- 100,000 a year: the lower shell of a small quadcopter, holding its video board and two cameras.
- Datum: craft centre on the ground, x toward the tail, z up; mm.
- Meets the frame at z 17, outline 73 x 27.2. Four 3 mm frame posts end at z 12.4, at x ±22.5, y ±6.9, with pilot holes for 1.4 x 4 screws.
- Closes the hollow roots of four diagonal arms out to 24.3 from the centre, and carries the side windows' ends at z 18.15. Blocks and wedges of the frame stiffen these roots from z 17 up, and need clearance.
- Video board: 28 x 19 x 0.8, underside at z 9, centre x -4.2. Holes at x -7.4, y 7 and x -1, y -7. It runs warm. Its aerial, a 0.6 mm wire, is held at x -16.5, y -11.1, z 11.2 and at x -27.3, y -9.2, z 12.5.
- Fixed camera at x 15.2, looking down: barrel 6.4 x 3.4, body 8 x 8 x 1.5.
- Tilting nose camera: 2.0 mm trunnions (1.97 to 2.04) on a y axis at x -30.6, z 10.3, reaching y ±6.1. Two fingers of the frame end above them at z 11.35 and keep them down. Its body reaches 4 below the axis when level. It holds any hand-set angle from level to 60° down.
- Keep 3 mm off the ground.

The nose camera settles the front. Two upright seats take its trunnions from above in slots 1.91 mm wide. The 0.09 mm pinch supplies the friction that keeps the angle. Limits of ±0.05 mm on both parts could use it all up, so the mould must hold the slots to 1.87 to 1.94 mm: on trunnions of 1.97 to 2.04 mm that leaves a pinch of 0.03 to 0.17 mm. Ledges at z 6.3 meet the camera's square body when it looks level, and the chin is open 9.5 mm wide for its view.

The fixed camera drops into a 6.5 mm collar over a 3 mm hole. Two cheeks 8.06 mm apart hold its body square.

I mould the shell in ABS with a 1.1 mm wall. Its underside is at z 4. Screws go up through four wells, 3.4 mm wide at the top, to a 1 mm land under each frame post, so that short screws reach.

The video board rests on two screw bosses and two plain posts, above five cooling slots 8 x 1.2 mm. Wings 1.15 mm thick reach into the arms' roots: they close them, locate the shell in the frame and support the windows' ends.

The part in build123d (millimetres):

```python
"""Belly."""

import math
from functools import cache
from build123d import *

WALL = 1.0
DRAFT = 0.6
CORE_DRAFT = 0.9
PLAY = 0.1
ROTOR = 37.5  # x and y of each rotor axis
REACH = ROTOR * math.sqrt(2)
ARMS = (45, 135, 225, 315)
BAND_LOW, BAND_HIGH = 17, 21.3
WAIST = (36.5, 36.5, 13.6, 15, 15, 0)
BELLY_BOTTOM = 4
BELLY_ROWS = [(BELLY_BOTTOM, 27, 25, 7.8, 14, 9, -80), (4.7, 29.8, 27.8, 9.6, 16, 11, -62), (6, 32, 30.5, 11.1, 18, 12.5, -44), (8, 33.8, 32.9, 12.3, 18.5, 13.7, -27), (11, 35.3, 35, 13.1, 17.5, 14.6, -14), (14, 36.15, 36.1, 13.45, 16, 15, -7), (BAND_LOW, *WAIST)]
BELLY_WALL = 1.1
FLOOR = BELLY_BOTTOM + BELLY_WALL
DECK_UNDER = BAND_HIGH - WALL
ARM_HALF = 3.9
SIDE_RADIUS, FLARE_RADIUS, FLARE_END = 23.3, 20, 7.15
ARM_INSET = 1.15  # the channel's edge at the foot of its draft
COVER_INSET = ARM_INSET + 0.25  # the edge of what closes the channel
HAUNCH = [(18.35, 16.7), (20, 14.6), (20, 12.5), (19.6, 12.1), (19.3, 10.5), (16.8, 6.6), (11.6, 6.6), (11.3, 12.5), (13.2, 16.1), (15.6, 17.85), (15.9, 18.5), (17, 18.1), (16.1, 16.4), (14.1, 14.8), (13, 12.4), (13, 11), (14.8, 11), (14.8, 12.4), (15.7, 14), (17.2, 15.3)]
HAUNCH_CORE = [(16.3, 8.7), (17.4, 12.2)], 1.5  # a slot that cores it out
WEDGE = [(24.1, 0.95), (29, 1.6), (37, 2.9), (24.1, 2.9)]  # along and across an arm: it thickens the walls at the root
CLIP, AERIAL = (1.2, 3.2, 0.7), 0.6  # a notched rib for a lead: thick, wide, and high beyond the lead
VIDEO_CLIPS = [(-16.5, -11.1, 11.2), (-27.3, -9.2, 12.5)]
WING_REACH, WING = 24.3, 1.15
SCREW = 1.4
SCREW_PLAY = 0.2
BOSS = 3
PILOT = 0.73
CLEAR = SCREW + SCREW_PLAY
BELLY_SCREWS, WELL, WELL_TOP = [(x, y) for x in (-22.5, 22.5) for y in (-6.9, 6.9)], 3.4, 12.4
PIVOT = (-30.6, 0, 10.3)
PIVOT_DEPTH = 3
BEZEL_D = 8.9
BEZEL_LENGTH = 4.4
BEZEL_EDGE = 0.3
CHIN_WIDTH, CHIN_TOP, CHIN_BACK, CHIN_CORNER = 9.5, 12.4, -28.6, 3
TRUNNION = 2
TRUNNION_PINCH = 0.09
SEAT_Y = (5.05, 6.3)
SEAT_TOP = PIVOT[2] + 0.8
LEDGE = ((CHIN_BACK + 0.05, -27.3), 2.6)
BEZEL_FACE = WALL  # no thicker, so that the hole's rim stays out of the lens's view
BARREL_D = 6.4
BARREL_LENGTH = BEZEL_LENGTH - BEZEL_FACE
SENSOR = 8
SENSOR_PLAY = 0.06
FLOW_X, FLOW_HOLE, FLOW_COLLAR, FLOW_CHEEK, LEAD_IN = 15.2, 3, 2.5, (5, 9.8), 0.3
COOLING_XS, COOLING_SLOT = (-10, -7, -4, -1, 2), (1.2, 8)
WIFI_AT = (-4.2, 0, 9)
WIFI_SCREWS, WIFI_POSTS = [(-3.2, 7), (3.2, -7)], [(-12, -7.6), (12, 7.6)]
UP = (Align.CENTER, Align.CENTER, Align.MIN)
CUT = Mode.SUBTRACT


def block(xs, ys, zs, mode=Mode.ADD):
    """A box between two values on each axis."""
    with Locations(Vector(*(sum(span) / 2 for span in (xs, ys, zs)))):
        Box(*(abs(b - a) for a, b in (xs, ys, zs)), mode=mode)


def rib(xs, ys, tip, root, mode=Mode.ADD):
    """A drafted block, with these sizes at its tip."""
    grow = 2 * abs(root - tip) * math.tan(math.radians(DRAFT))
    with BuildSketch(Plane.XY.offset(root)) as base:
        with Locations((sum(xs) / 2, sum(ys) / 2)):
            Rectangle(abs(xs[1] - xs[0]) + grow, abs(ys[1] - ys[0]) + grow)
    extrude(base.sketch, amount=tip - root, taper=DRAFT, mode=mode)


def posts(places, d, tip, root, mode=Mode.ADD, draft=DRAFT):
    """Drafted round posts or cored holes, d across at their tip."""
    wide = d / 2 + abs(root - tip) * math.tan(math.radians(draft))
    with Locations(*[(x, y, min(tip, root)) for x, y in places]):
        Cone(*((d / 2, wide) if tip < root else (wide, d / 2)), abs(root - tip), align=UP, mode=mode)


def holes(places, d, low, high):
    with Locations(*[(x, y, low) for x, y in places]):
        Cylinder(d / 2, high - low, align=UP, mode=CUT)


def pilots(places, mouth, bottom, d=SCREW):
    """Pilot holes for the screws, each with a lead-in."""
    posts(places, PILOT * d, bottom, mouth, CUT, CORE_DRAFT)
    with Locations(*[Location((x, y, mouth), (180 * (bottom < mouth), 0, 0)) for x, y in places]):
        Cone(d / 2 + 0.05, PILOT * d / 2, 0.25, align=UP, mode=CUT)


def clips(places, d, root):
    """Notched ribs, each of which pinches a lead that runs along x."""
    for x, y, z in places:
        way = math.copysign(1, z - root)
        rib((x - CLIP[0] / 2, x + CLIP[0] / 2), (y - CLIP[1] / 2, y + CLIP[1] / 2), z + way * CLIP[2], root)
        block((x - CLIP[0], x + CLIP[0]), (y - d / 2, y + d / 2), (z - way * d / 2, z + way), CUT)


def polar(radius, angle):
    return radius * math.cos(math.radians(angle)), radius * math.sin(math.radians(angle))


def shifted(places, by):
    return [(x + by[0], y + by[1]) for x, y in places]


def profile(points, plane=Plane.XZ):
    with BuildSketch(plane) as face:
        with BuildLine():
            Polyline(*points, close=True)
        make_face()
    return face.sketch


def capsule(row, wall=0.0):
    """The hull's outline at one row, moved inward by wall."""
    level, *sizes, lean = row
    inward, down = polar(wall, lean)
    nose, tail, half, front, back = (size - inward for size in sizes)
    with BuildSketch(Plane.XY.offset(level - down)) as face:
        with BuildLine():
            EllipticalCenterArc((front - nose, 0), front, half, start_angle=90, arc_size=180)
            Line((front - nose, -half), (tail - back, -half))
            EllipticalCenterArc((tail - back, 0), back, half, start_angle=-90, arc_size=180)
            Line((tail - back, half), (front - nose, half))
        make_face()
    return face.sketch


def waist(inset, low, high, mode=Mode.ADD):
    """The hull's outline at the light band, extruded."""
    extrude(capsule((low, *WAIST), inset), amount=high - low, dir=(0, 0, 1), mode=mode)


def cross(z, inset=0.0):
    """The four arms in plan: concave between them, flared into the pods."""
    half, side, flare, end = ARM_HALF - inset, SIDE_RADIUS + inset, FLARE_RADIUS + inset, FLARE_END - inset
    root, neck = side + half, REACH - math.sqrt((flare + end) ** 2 - (flare + half) ** 2)
    u, v = REACH + (neck - REACH) * end / (end + flare), (half + flare) * end / (end + flare)
    corners = [(root, -half), (neck, -half), (u, -v), (REACH + end, 0), (u, v), (neck, half), (root, half), (half, root)]
    with BuildSketch(Plane.XY.offset(z)) as face:
        with BuildLine():
            for angle in ARMS:
                p = [Vector(corner).rotate(Axis.Z, angle) for corner in corners]
                Line(p[0], p[1])
                RadiusArc(p[1], p[2], flare)
                ThreePointArc(p[2], p[3], p[4])
                RadiusArc(p[4], p[5], flare)
                Line(p[5], p[6])
                RadiusArc(p[6], p[7], side)
        make_face()
    return face.sketch


@cache
def lower_hull(wall=0.0):
    with BuildPart() as hull:
        loft([capsule(row, wall) for row in BELLY_ROWS])
    return hull.part


def haunches(grow=0.0):
    """The frame's blocks in the arms' roots; grown by a gap, they are cut out of the wings."""
    with BuildSketch(Plane.XY.offset(BAND_LOW)) as plan:
        add(profile(HAUNCH, Plane.XY))
        if grow:
            offset(amount=grow)
    with BuildPart() as blocks:
        extrude(plan.sketch, amount=DECK_UNDER - BAND_LOW, dir=(0, 0, 1), taper=0 if grow else -CORE_DRAFT)
        if not grow:
            with BuildSketch(Plane.XY.offset(BAND_LOW)):
                SlotArc(Edge.make_line(*HAUNCH_CORE[0]), HAUNCH_CORE[1])
            extrude(amount=DECK_UNDER - BAND_LOW, taper=CORE_DRAFT, mode=CUT)
        mirror(about=Plane.XZ)
        mirror(about=Plane.YZ)
    return blocks.part


def wedges(grow=0.0):
    """Both wedges of an arm that lies along x."""
    with BuildPart() as pair:
        extrude(profile([(u - 2 * grow * (u == WEDGE[0][0]), v - grow * (v < WEDGE[-1][1])) for u, v in WEDGE], Plane.XY.offset(12)), amount=9, dir=(0, 0, 1), taper=-CORE_DRAFT)
        mirror(about=Plane.XZ)
    return pair.part


@cache
def chin_window():
    with BuildPart() as relief:  # the bezel's rim swings up behind the window's top edge
        with Locations(PIVOT):
            Sphere(math.hypot(PIVOT_DEPTH - BEZEL_EDGE, BEZEL_D / 2) + PLAY)
        block((-40, PIVOT[0] - 2), (PLAY - CHIN_WIDTH / 2, CHIN_WIDTH / 2 - PLAY), (PIVOT[2], BAND_LOW), Mode.INTERSECT)
    with BuildPart() as window:
        with BuildSketch(Plane.YZ.offset(CHIN_BACK)):
            with Locations((0, CHIN_TOP)):
                RectangleRounded(CHIN_WIDTH, 15, CHIN_CORNER, align=(Align.CENTER, Align.MAX))
        extrude(amount=-12)
        add(relief.part)
    return window.part


def sensor_pocket(place, depth):
    """The gap between the two cheeks that clock a camera by its square body, with a lead-in."""
    half = (SENSOR + SENSOR_PLAY) / 2
    side = [(half, 0), (half, depth - LEAD_IN), (half + LEAD_IN, depth), (half + LEAD_IN, depth + 1)]
    with BuildPart() as pocket:
        extrude(profile(side + [(-y, z) for y, z in side[::-1]], Plane.YZ), amount=SENSOR / 2, both=True)
    return place * pocket.part


wifi_screws, eye = shifted(WIFI_SCREWS, WIFI_AT), (TRUNNION - TRUNNION_PINCH) / 2
with BuildPart() as eyes:  # they pinch the trunnions, so that the camera stays as it is set
    with BuildSketch(Plane.XZ.shift_origin((PIVOT[0], 0, PIVOT[2]))):
        Circle(eye)
        mouth = [(eye, 0), (eye, SEAT_TOP - PIVOT[2] - LEAD_IN), (eye + LEAD_IN, SEAT_TOP - PIVOT[2] + LEAD_IN)]
        Polygon(*mouth, *[(-x, z) for x, z in mouth[::-1]], align=None)
    extrude(amount=SEAT_Y[1] + PLAY, both=True)
with BuildPart() as inside:
    posts(BELLY_SCREWS, WELL + 2 * WALL, WELL_TOP, 0)
    posts(wifi_screws, BOSS, WIFI_AT[2], 0)
    posts(shifted(WIFI_POSTS, WIFI_AT), 1.4, WIFI_AT[2], 0)
    posts([(FLOW_X, 0)], BARREL_D + 2 * WALL + 0.3, FLOOR + FLOW_COLLAR, 0)
    for side in (-1, 1):
        # Seats for the bezel's trunnions, and ledges that the camera's square body lands on when it looks level
        rib((-37, LEDGE[0][1]), [side * y for y in SEAT_Y], SEAT_TOP, 0)
        rib(LEDGE[0], (side * LEDGE[1], side * SEAT_Y[1]), PIVOT[2] - SENSOR / 2, 0)
        rib((FLOW_X - FLOW_CHEEK[0] / 2, FLOW_X + FLOW_CHEEK[0] / 2), (side * (BARREL_D / 2 + WALL / 2), side * (SENSOR / 2 + WALL)), FLOW_CHEEK[1], 0)
    add(sensor_pocket(Pos(FLOW_X, 0, FLOOR + BARREL_LENGTH - PLAY), FLOW_CHEEK[1] - FLOOR - BARREL_LENGTH + PLAY), mode=CUT)
    clips(VIDEO_CLIPS, AERIAL, 0)
    add(lower_hull(WALL / 2), mode=Mode.INTERSECT)
with BuildPart() as wings:  # they close the arms' roots and locate the belly in the frame
    extrude(cross(BAND_LOW, COVER_INSET), amount=WING, dir=(0, 0, 1))
    Cylinder(WING_REACH, 60, mode=Mode.INTERSECT)
    waist(WALL, BAND_LOW, BAND_HIGH, CUT)
    add(haunches(0.25), mode=CUT)
    add([wedges(0.2).rotate(Axis.Z, angle) for angle in ARMS], mode=CUT)
with BuildPart() as belly:
    add(lower_hull())
    add(lower_hull(BELLY_WALL), mode=CUT)
    add(inside.part)
    add(wings.part)
    add(chin_window(), mode=CUT)
    add(eyes.part, mode=CUT)
    posts(BELLY_SCREWS, WELL, WELL_TOP - WALL, 0, CUT)
    holes(BELLY_SCREWS, CLEAR, WELL_TOP - WALL, WELL_TOP)
    pilots(wifi_screws, WIFI_AT[2], FLOOR - 0.1)
    posts([(FLOW_X, 0)], BARREL_D + PLAY, FLOOR, FLOOR + FLOW_COLLAR, CUT)
    posts([(FLOW_X, 0)], BARREL_D + PLAY, FLOOR + FLOW_COLLAR - LEAD_IN, FLOOR + FLOW_COLLAR, CUT, 45)
    holes([(FLOW_X, 0)], FLOW_HOLE, 0, FLOOR)
    with BuildSketch(Plane.XY.offset(BELLY_BOTTOM)):
        with Locations(*[(x, 0) for x in COOLING_XS]):
            SlotOverall(COOLING_SLOT[1], COOLING_SLOT[0], rotation=90)
    extrude(amount=2 * WALL, both=True, mode=CUT)

result = belly.part
```
